- The axle on which a drone's arm folds through 78°, by hand.
- It passes two bracket cheeks with 8 H7 bores. Their inner faces are 21.2 mm apart and their outer faces 33 mm.
- Between them, two PTFE-lined bushes in the arm turn on it. Each has an 8 mm bore, 7.5 mm long, centred 6.75 mm from the middle.
- Full thrust puts 3.9 kN on each bush, in the same direction, and each cheek takes the same back.
- It goes in from one side. On the other, a DIN 6799 size 6 clip holds it: 0.7 mm thick, for a 6 mm groove.
- Rain, dust and spray mist; no grease.
- Number needed: 1200 a year, six to a frame.

Shear is mild: 3.9 kN on 49.9 mm² is 78 MPa. Bending decides. With the loads taken at the middle of bush and cheek, 6.8 mm apart, the moment is 26.5 N·m, or about 530 MPa in an 8 mm pin. Soft stainless would bend, so the pin is 420, turned and then hardened.

It is ground to 7.97 mm, because the dry bushes need a smooth, hard surface, and passivated against damp. A centre hole in the tip serves both turning and grinding.

A head of 10 mm diameter and 1.5 mm thickness stops it on one cheek. The clip's groove begins 33.2 mm under the head, just outside the other cheek, so the clip has room to snap on and the pin floats by about 0.2 mm. The groove is 0.75 mm wide. Beyond it, 0.9 mm of full diameter backs the clip, and a 0.3 mm chamfer leads the pin in.

The part in CadQuery (millimetres):

```python
"""Fold pin."""

import math
import cadquery as cq


def tan(degrees):
    return math.tan(math.radians(degrees))


LEAD_IN = 0.3  # chamfer on the pin's tip and on the outer rim of its head
BRACKET_W = 33
PIN_D, PIN_PLAY, PIN_HEAD_D, PIN_HEAD_H, PIN_FLOAT = 8, 0.03, 10, 1.5, 0.2  # fold pin
CLIP_GROOVE = 6
CLIP_T = 0.7
CLIP_PLAY = 0.05
PIN_TAIL = 1.2
CENTRE_DEPTH = 1.3  # centre hole in the pin's tip, for turning and grinding

r, groove = (PIN_D - PIN_PLAY) / 2, BRACKET_W + PIN_FLOAT
shoulder = groove + CLIP_T + CLIP_PLAY
end = shoulder + PIN_TAIL

result = (
    cq.Workplane("XZ")
    .polyline([
        (0, -PIN_HEAD_H), (PIN_HEAD_D / 2 - LEAD_IN, -PIN_HEAD_H), (PIN_HEAD_D / 2, LEAD_IN - PIN_HEAD_H),
        (PIN_HEAD_D / 2, 0), (r, 0), (r, groove),
        (CLIP_GROOVE / 2, groove), (CLIP_GROOVE / 2, shoulder), (r, shoulder), (r, end - LEAD_IN), (r - LEAD_IN, end),
        (CENTRE_DEPTH * tan(30), end), (0, end - CENTRE_DEPTH),
    ])
    .close()
    .revolve(360, (0, 0, 0), (0, 1, 0))
)
```
